- This is the top shell of a drone's right wing tip, which folds under the wing for transport.
- Datum: x outboard from the aircraft's centreline, y aft.
- Inner end: the wing stops at x = 1013.8, and 0.4 mm must stay open between them.
- The lower shell has the same outline: leading edge from y = 122 at the inner end to 300 at x = 1410; trailing edge through (1014, 383), (1151, 421), (1342, 375) and (1410, 302). The two meet at nose and tail.
- Inside, it is glued to an end rib's 12 mm flange, a swept spar, a rib at x = 1150 and, from x = 1034 to 1320, a printed nose strip that laps each shell by 13 mm and joins the two.
- A magnet of 20 x 5 mm inside at (1046, 167) must hold the folded wing to the belly through both skins, with at least 5 N.
- Load: about 50 N of lift, spread over the tip.
- Sun, -10 to 40 °C. Yearly need: 60.

Fifty newtons over the whole tip is a light load, and the spar and ribs carry it. What the shell needs is a true curve, toughness at the most exposed corner of the aircraft, and a thin wall for the magnet.

I vacuum-form it from polycarbonate over a plug and trim the edge on a router. At 0.9 mm, this skin and a similar one on the belly keep the magnets about 3 mm apart with their glue, and I estimate a pull of 16 N. Steel would shunt the magnet, and a thick foam sandwich would hold it too far off.

The section thins steadily toward the tip, where the upper and lower surfaces run together, so no separate end cap is needed. The shell starts at x = 1014.2, which leaves the 0.4 mm seam. It has no openings at all: hinge, lock and their slots belong on the underside, and the upper surface stays clean.

The model, in CadQuery:

```python
"""Right upper tip. Here x runs to the aircraft's left, so the part lies at negative x: the brief's x with its sign changed."""

import math
import cadquery as cq

HALF_SPAN = 1410
FOLD_X = 517  # the wings fold here
TIP_X = 1014  # the tips fold here
WALL = 0.9  # skins as formed from 1 mm sheet; the wings' come up to 0.2 thicker from 1.2 mm
BOND = 0.15  # glue line of printed strips, frames and ledges
TAIL_Y = 236  # open end of the cowl
LEADING_Y = [(0, -377), (40, -363), (80, -335), (120, -302), (160, -268), (200, -243), (250, -219), (350, -174), (517, -99), (800, 27), (1100, 161), (1410, 300)]
LEADING_Z = [(0, 238), (200, 239), (350, 237), (517, 233), (800, 226), (1000, 222), (1120, 221), (1220, 224), (1320, 230), (1410, 236)]
ROOT_TRAILING = (240, 120)
FOLD_TRAILING = (FOLD_X, 247)
KINK = (1151, 421)
RAKE = (1342, 375)
TIP = (HALF_SPAN, 300)
TRAILING_Z = [(0, 235), (120, 235), (240, 235), (350, 237), (517, 240), (800, 246), (1013, 249), (1151, 250), (1342, 247), (1410, 237)]
HALF_THICKNESS = [(0, 26), (150, 24), (350, 22), (517, 21), (800, 17), (1000, 14), (1151, 11), (1280, 6), (1360, 2), (1410, 0)]
CAMBER = 0.16  # of the half thickness, reflexed behind REFLEX of the chord
REFLEX = 0.8
SEAM = 0.4  # gap between wing and tip


def fair(table):
    """A batten through a table of offsets, mirrored about x = 0: a natural cubic spline."""
    table = [(-a, b) for a, b in table[:0:-1]] + table
    a, b = zip(*table)
    h = [q - p for p, q in zip(a, a[1:])]
    lean, load = [0], [0]
    for i in range(1, len(h)):
        pivot = 2 * (h[i - 1] + h[i]) - h[i - 1] * lean[-1]
        load.append((6 * ((b[i + 1] - b[i]) / h[i] - (b[i] - b[i - 1]) / h[i - 1]) - h[i - 1] * load[-1]) / pivot)
        lean.append(h[i] / pivot)
    bend = [0] * len(a)
    for i in range(len(h) - 1, 0, -1):
        bend[i] = load[i] - lean[i] * bend[i + 1]

    def value(v):
        i = min(max(sum(p <= v for p in a) - 1, 0), len(h) - 1)
        t = (v - a[i]) / h[i]
        return (1 - t) * b[i] + t * b[i + 1] + h[i] ** 2 / 6 * (((1 - t) ** 3 - 1 + t) * bend[i] + (t**3 - t) * bend[i + 1])

    return value


leading_y, leading_z, trailing_z, half_thickness = (fair(t) for t in (LEADING_Y, LEADING_Z, TRAILING_Z, HALF_THICKNESS))


def blend(a, b, radius):
    """The larger of a and b, with the corner rounded."""
    return max(a, b) + max(radius - abs(a - b), 0) ** 3 / (6 * radius**2)


def line_at(p, q, x):
    return p[1] + (q[1] - p[1]) * (x - p[0]) / (q[0] - p[0])


def trailing_y(x):
    """The trailing edge with its kinks eased: the sections are laid out to it."""
    y = blend(ROOT_TRAILING[1], line_at(ROOT_TRAILING, FOLD_TRAILING, x), 25)
    y = -blend(-y, -line_at(FOLD_TRAILING, KINK, x), 12)
    y = -blend(-y, -line_at(KINK, RAKE, x), 45)
    return -blend(-y, -line_at(RAKE, TIP, x) - 8, 25)


def nose_y(x):
    return leading_y(x) + WALL


def inside_z(x, y):
    """Height of the inner face of the upper skin."""
    back = max(y - nose_y(x), 0)
    s = back / (trailing_y(x) - nose_y(x))
    t, ahead = max(half_thickness(x), 0), max(1 - s, 0)
    middle = leading_z(x) + (trailing_z(x) - leading_z(x)) * s
    middle += CAMBER * t * 9.5 * s * ahead * (REFLEX - s)
    return middle + 2.85 * t * math.sqrt(s) * ahead**1.25 * (1 - 0.08 * math.exp(-s / 0.1)) + BOND * (0.3 + min(s, 1))


def skin_point(x, u, wall=0.0):
    """A point of the section at x, from the nose (u = 0) to past the trailing edge (u = 1), wall outside the inner face."""
    def inner(x, u):
        end = blend(TAIL_Y, trailing_y(x), 60) + 14
        y = nose_y(x) + (end - nose_y(x)) * 1.25 * u * u / (u + 0.25)
        return cq.Vector(x, y, inside_z(x, y))

    here = inner(x, u)
    if not wall:
        return here
    way = inner(x, u + 0.004) - inner(x, max(u - 0.004, 0))
    normal = cq.Vector(0, -way.z, way.y).normalized() if u else cq.Vector(0, -1, 0)
    slope = (inner(x + 1, u) - inner(x - 1, u)).dot(normal) / 2
    out = here + normal * (wall * math.hypot(1, slope))
    return cq.Vector(x, out.y, here.z + max(out.z - here.z, wall * (1 - 8 * u)))


def spaced(a, b, steps):
    return [a + (b - a) * k / steps for k in range(steps + 1)]


TIP_STATIONS = spaced(TIP_X - 9, HALF_SPAN + 2, 20)


def lines(points):
    return [cq.Edge.makeLine(p, q) for p, q in zip(points, points[1:])]


def skin_curve(x, wall=0.0):
    return cq.Edge.makeSpline([skin_point(x, k / 38, wall) for k in range(39)], parameters=list(range(39)))


def skin_section(x):
    outer, inner = skin_curve(x, WALL), skin_curve(x)
    nose = cq.Vector(x, outer.startPoint().y, inner.startPoint().z)
    return cq.Wire.assembleEdges(
        [
            outer,
            *lines([outer.endPoint(), inner.endPoint()]),
            inner,
            *lines([inner.startPoint(), nose, outer.startPoint()]),
        ]
    )


def tip_plan():
    x = TIP_X + SEAM / 2
    points = [(x, line_at(FOLD_TRAILING, KINK, x)), KINK, RAKE, (HALF_SPAN, TIP[1] + 2), (HALF_SPAN, 0), (x, 0)]
    return cq.Workplane("XY", origin=(0, 0, 100)).polyline(points).close()


skin = cq.Workplane(obj=cq.Solid.makeLoft([skin_section(x) for x in TIP_STATIONS]))
skin = skin.intersect(tip_plan().extrude(300))

result = skin.mirror("YZ")
```
